This hub carries the inner magnets of a magnetic coupling that drives a propeller through a sealed cup. Measure from the hub's aft end.

The magnet ring is 30 mm inside, 38.5 mm outside and 15 mm long, with 8 poles, and sits flush with that end. It's bonded on and needs a path for its flux underneath. The motor shaft is 9.98 mm in diameter. It starts 2 mm in and steps up to 11.8 mm at 37 mm. A flat, 4.2 mm above the shaft's axis, runs from 26 to 36 mm. Everything turns inside a 40 mm bore.

Motor torque peaks at 0.6 N m, at up to 300 rpm. The hub must come off the shaft for service. The space is dry. We build six vehicles a year with one hub each.

Two jobs decide the material: holding the ring and closing its flux. Stainless 430 is ferritic, so it carries flux and doesn't need plating. Under the magnets there is 10 mm of it between bore and seat.

The hub is turned from bar. The seat is 29.94 mm, leaving a thin film for adhesive, and a step at 15 mm locates the ring. Behind the step the body is 36.5 mm across, below the magnets' diameter, so it clears the 40 mm bore by 1.75 mm a side. It ends at 37 mm, against the shaft's step.

One M5 set screw at 31 mm bears on the middle of the flat. The thick body gives it 13 mm of wall to thread into. Peak torque is 0.6 / 0.005 = 120 N at the shaft's surface, which one screw with locking compound holds, and it still comes undone for service.

The model, in CadQuery:

```python
"""Dry hub. Backs the inner magnet ring."""

import cadquery as cq

MAGNET_L = 15
DRY_HUB_R, DRY_HUB_L, DRY_MAGNET_R = 15, 37, 19.25

seat = DRY_HUB_R - 0.03

magnet_stop = (
    cq.Workplane("YZ", origin=(MAGNET_L, 0, 0))
    .circle(DRY_MAGNET_R - 1)
    .extrude(DRY_HUB_L - MAGNET_L)
    .faces("<X").edges().chamfer(0.3)
)

hub = (
    cq.Workplane("YZ")
    .circle(seat)
    .extrude(MAGNET_L)
    .faces("<X").edges().chamfer(0.5)
    .union(magnet_stop)
    .faces(">X").workplane().hole(2 * 5)
    .faces(">X").edges().chamfer(0.5)
)

# For a set screw: M5, from the outside into the bore
set_screw = cq.Workplane("XY", origin=(DRY_HUB_L - 6, 0, 0)).circle(5 / 2).extrude(DRY_MAGNET_R)

result = hub.cut(set_screw)
```
